On top of the robot's forearm sits a block of paint valves. It needs a plate beneath that roofs over the space between block and forearm, so that drips and thinner run off at the sides.

The forearm has two cross ribs, 126 mm apart and 104 mm wide, with their tops level. Each has two M6 threads, 80 mm apart. The block is held by these same four threads, on spacer sleeves 12 mm across and 30 mm high that stand on our plate. The forearm's upper surface lies about 33 mm below the rib tops and is 120 mm wide. A hump on the casting begins 34 mm behind the rear rib's centre. The block weighs 2.9 kg and the arm moves briskly. Expect solvent, wet paint and scraping. Quantity: 400 a year.

Thinner and scrapers would soon strip a painted plate, so I use bare stainless 304. It is laser cut from 3 mm sheet and both long sides are bent down; 400 a year needs no press tool.

The plate is 222 mm long and 120 wide over the bends. It starts 2 mm ahead of the hump and runs 64 mm past the front rib's centre. The sides reach 30 mm below the rib tops, so they end about 3 mm above the forearm: drips run off over the edge, and the gap can still be rinsed. The bends also stiffen the free ends.

Four 6.6 mm holes match the ribs' threads. The spacers stand right over the ribs, so the screws clamp the sheet flat between them and the block's weight never bends it.

CAD program (build123d, mm):

```python
"""Valve tray. X runs forward from its rear end, 32 mm behind the rear rib's centre, and Z up from the rib tops.
TRAY_X, TRAY_Z and the screws' X count from the forearm's own origin instead; there the rib tops lie at Z 87."""

from typing import NamedTuple
from build123d import *

class Screws(NamedTuple):
    """Screws on one joint face. grip: from that face up to their heads, or to the tops of countersunk ones. washer: its bore, outside and thickness."""

    d: int
    length: int
    grip: float
    spots: list
    washer: tuple = ()
    countersunk: bool = False

    @property
    def seat(self):
        return self.grip - self.washer[2] if self.washer else self.grip

    @property
    def counterbore(self):
        return self.washer[1] + 1 if self.washer else COUNTERBORE[self.d]


CLEARANCE = {3: 3.4, 4: 4.5, 5: 5.5, 6: 6.6, 8: 9, 10: 11, 12: 13.5, 16: 17.5, 20: 22}
COUNTERBORE = {3: 6, 4: 8, 5: 9.5, 6: 13, 8: 16, 10: 18, 12: 20, 16: 26, 20: 40}
TRAY_X, TRAY_HALF, TRAY_Z, SHEET_T = (324, 546), 60, (57, 90), 3
VALVE_LIFT = 30
VALVE_BAR = 14
VALVE_SCREWS = Screws(6, 60, SHEET_T + VALVE_LIFT + VALVE_BAR, [(x, side * 40) for x in (356, 482) for side in (1, -1)])


def disc(diameter, plane=Plane.XY, spots=((0, 0),)):
    with BuildSketch(plane) as sketch:
        with Locations(*spots):
            Circle(diameter / 2)
    return sketch.sketch


def holes(face, spots, diameter, depth):
    extrude(disc(diameter, face, spots), -depth, mode=Mode.SUBTRACT)


def drilled(screws, face=Plane.XY, sink=0.0):
    """Clearance holes above a joint face, counterbored if sink is given."""
    seat = face.offset(screws.seat)
    holes(seat, screws.spots, CLEARANCE[screws.d], screws.seat)
    if sink:
        holes(seat.offset(sink), screws.spots, screws.counterbore, sink)


def bent_strip(points, plane):
    """Section of a sheet that follows the points with its middle and is bent at one thickness inside."""
    with BuildSketch(plane) as sketch:
        with BuildLine():
            FilletPolyline(*points, radius=1.5 * SHEET_T)
        trace(line_width=SHEET_T)
    return sketch.sketch


y, (low, high) = TRAY_HALF - SHEET_T / 2, TRAY_Z
with BuildPart() as tray:
    path = [(y, low - high + SHEET_T), (y, SHEET_T / 2), (-y, SHEET_T / 2), (-y, low - high + SHEET_T)]
    extrude(bent_strip(path, Plane.YZ), TRAY_X[1] - TRAY_X[0], dir=(1, 0, 0))
    drilled(VALVE_SCREWS, Plane((-TRAY_X[0], 0, 0)))

result = tray.part
```
